A robot's base joint must turn 175° each way and then be stopped by metal, and in a crash this piece should give way before the aluminium castings do. It stands in a 10 mm reamed hole, 18 mm long and open below, 67 mm from the vertical joint axis. The hole begins at the floor of a round recess, 12.2 mm wide and 2 mm deep. Taking the top of that hole as datum, a hardened 6 mm dowel in the turning part comes round at the same radius with its lower end at 15.5 mm, and a turning plate passes overhead at 21 mm. The drive's peak torque is 74 N m; replacement with hand tools must be possible, and the yearly need is 300.

Peak torque puts 74 / 0.067 = 1.1 kN on the pin, about 18 mm up. It has to bear that and yet bend in a crash, so I turn it from normalised C45, which bends without breaking.

- **Waist:** 8 mm. At its foot the stress is 1,100 × 16.5 / 50 = 360 MPa, about the yield point at the skin. The full plastic moment is 1.7 times as high, so the pin carries peak torque and folds at roughly 2 kN.
- **Tip:** 5 mm. Pin and dowel then touch at 5.5 mm between centres, 4.7° short of half a turn, or at 175.3°. An 8 mm tip would touch at 174°, inside the range.
- **Height:** 20 mm, which leaves 1 mm under the plate.
- **Foot:** 0.03 mm over size for a press fit, with a collar that sets the depth. It ends flush with the hole's lower mouth, so a bent pin is driven out from below, once the turning part has been lifted off.

CAD program (CadQuery, mm):

```python
"""Base stop pin."""

import cadquery as cq

LEAD_IN = 0.5
DECK_Z = 145
DECK_T = 8
BASE_STOP_Z = 155
BASE_STOP = dict(foot=10, collar=11.5, waist=8, tip=5, tip_l=5.5, high=20)  # the waist bears the joint's peak torque (1.1 kN); in a crash it bends at about 1.9 kN and takes about 7.5 J in 4 mm, so the castings stay whole


def base_stop_pin_profile():
    """z = 0 under the collar. The foot is pressed into the deck, and is driven out from below once the pin is bent."""
    c, foot, low = LEAD_IN, BASE_STOP["foot"] / 2 + 0.015, DECK_Z - DECK_T - BASE_STOP_Z
    collar, waist, tip = BASE_STOP["collar"] / 2, BASE_STOP["waist"] / 2, BASE_STOP["tip"] / 2
    tip_l, high = BASE_STOP["tip_l"], BASE_STOP["high"]
    return ([(foot - c, low), (foot, low + 2 * c), (foot, 0), (collar, 0), (collar, 1), (waist + c, 1), (waist, 1 + c), (waist, high - tip_l - 3),
             (tip, high - tip_l + c), (tip, high - 0.3), (tip - 0.3, high)],
            [(0, low), (0, high)])


outside, inside = base_stop_pin_profile()

result = (
    cq.Workplane("XZ")
    .polyline(outside + inside[::-1])
    .close()
    .revolve(360, (0, 0, 0), (0, 1, 0))
)
```
